A bought gripper has to go on a robot's standard tool face, and the two bolt patterns differ. Datum: tool axis and tool face.

- Robot side: a 40 mm pilot, 5 mm high, round the tool face; M5 threads 9 mm deep on a 31.5 mm circle at 45°; a 5 mm pin at (15.75, 0), standing 6 mm proud.
- Gripper side: a 78 mm round base with a spigot 18 mm across and 3 mm long; a 4 mm pin at (-28, 0), standing 3.2 mm proud; M5 screws at (±14, ±26) that reach 10 mm out of the base.
- The gripper must go on one way only.
- Load: 69 N held in the fingers and a 150 N push.
- Every gram and millimetre here adds to the load on the wrist's drives.
- Wet workshop; 600 a year.

Both patterns fit side by side in one disc: the robot's screws lie 15.75 mm out and the gripper's 29.5 mm. So it is a single plate, 78 mm across like the gripper and 10 mm thick. In 6061 it weighs about 0.14 kg; steel would make it 0.4 kg.

It is turned in two chuckings and drilled on the mill. A skirt 3 mm deep fits over the 40 mm pilot, and an 18 mm bore takes the gripper's spigot, so both joints are centred by turned fits. The pins then only have to set the angle. Both lie in radial slots, 0.02 mm wider than the pin and 0.5 mm longer at each end, so they never fight the centring.

The robot's screws sink into counterbores 5.5 mm deep, below the gripper's base. The gripper's M5 threads run through plate and skirt, 13 mm, so the screws get their full 10 mm, two diameters, as aluminium needs. Paint covers the outside only. The fits, the threads, the screws' seats and the two clamped faces are masked, as paint there would creep and let the screws slacken.

The model, in FreeCAD:

```python
"""Gripper adapter."""

import math
import FreeCAD as App
import Part
from FreeCAD import Vector

SIDES = (1, -1)  # the two signs, for what lies on both sides of a middle
CLEAR = {3: 3.4, 4: 4.5, 5: 5.5, 6: 6.6, 8: 9, 10: 11}
LEAD_IN = 0.5
DOWEL_SLOT = (0.02, 0.5)  # a dowel's slot is so much wider than the dowel, and so much longer at each end
FLANGE_PCD = 31.5
FLANGE_PILOT = 40
FLANGE_PIN = 5
ADAPTER_D = 78
ADAPTER_T = 10
ADAPTER_SKIRT = 3
GRIPPER_SPIGOT, GRIPPER_PIN = (18, 3), (-28, 0)  # the spigot centres the gripper, and the pin lets it on one way only
GRIPPER_SCREWS = [(x * 14, y * 26) for x in SIDES for y in SIDES]


def turned(profile):
    """A profile (radius, z) revolved about z."""
    points = [Vector(r, 0, z) for r, z in profile]
    face = Part.Face(Part.makePolygon(points + points[:1]))
    return face.revolve(Vector(0, 0, 0), Vector(0, 0, 1), 360)


def ring(pcd, n):
    turns = [math.radians(180 / n + 360 * k / n) for k in range(n)]
    return [(pcd / 2 * math.cos(t), pcd / 2 * math.sin(t)) for t in turns]


def hole(d, depth, spot):
    """A round cutter that goes down from the top face."""
    return Part.makeCylinder(d / 2, depth, Vector(*spot, ADAPTER_T - depth))


def dowel_slot(d, depth, spot):
    """It points at the pilot or round hole that locates the piece, so that its dowel only clocks it, whatever their distance."""
    play, more = DOWEL_SLOT
    r = (d + play) / 2
    a, b = Vector(-more, -r, 0), Vector(more, -r, 0)
    c, e = Vector(more, r, 0), Vector(-more, r, 0)
    rim = Part.Wire([
        Part.LineSegment(a, b).toShape(),
        Part.Arc(b, Vector(more + r, 0, 0), c).toShape(),
        Part.LineSegment(c, e).toShape(),
        Part.Arc(e, Vector(-more - r, 0, 0), a).toShape(),
    ])
    slot = Part.Face(rim).extrude(Vector(0, 0, depth))
    turn = App.Rotation(Vector(0, 0, 1), math.degrees(math.atan2(spot[1], spot[0])))
    place = App.Placement(Vector(*spot, ADAPTER_T - depth), turn)
    return slot.transformed(place.toMatrix())


PIN_SPOT = (FLANGE_PCD / 2, 0)
GRIPPER_DOWEL = 4

outside = [(ADAPTER_D / 2 - 3, -ADAPTER_SKIRT), (ADAPTER_D / 2, 0), (ADAPTER_D / 2, ADAPTER_T)]
inside = [(FLANGE_PILOT / 2 + LEAD_IN, -ADAPTER_SKIRT), (FLANGE_PILOT / 2, LEAD_IN - ADAPTER_SKIRT), (FLANGE_PILOT / 2, 0), (GRIPPER_SPIGOT[0] / 2, 0),
          (GRIPPER_SPIGOT[0] / 2, ADAPTER_T - LEAD_IN), (GRIPPER_SPIGOT[0] / 2 + LEAD_IN, ADAPTER_T)]
adapter = turned(outside + inside[::-1])

# counterbores and flange screws
cuts = [hole(9.5, 5.5, spot) for spot in ring(FLANGE_PCD, 4)]
cuts += [hole(CLEAR[5], ADAPTER_T + 0.5, spot) for spot in ring(FLANGE_PCD, 4)]
# flange pin slot
cuts.append(dowel_slot(FLANGE_PIN, ADAPTER_T + 0.5, PIN_SPOT))
# gripper pin slot
cuts.append(dowel_slot(GRIPPER_DOWEL, 4, GRIPPER_PIN))
# gripper screws
cuts += [hole(5, ADAPTER_T + ADAPTER_SKIRT + 2, spot) for spot in GRIPPER_SCREWS]

for cut in cuts:
    adapter = adapter.cut(cut)

result = adapter
Part.show(result)
```
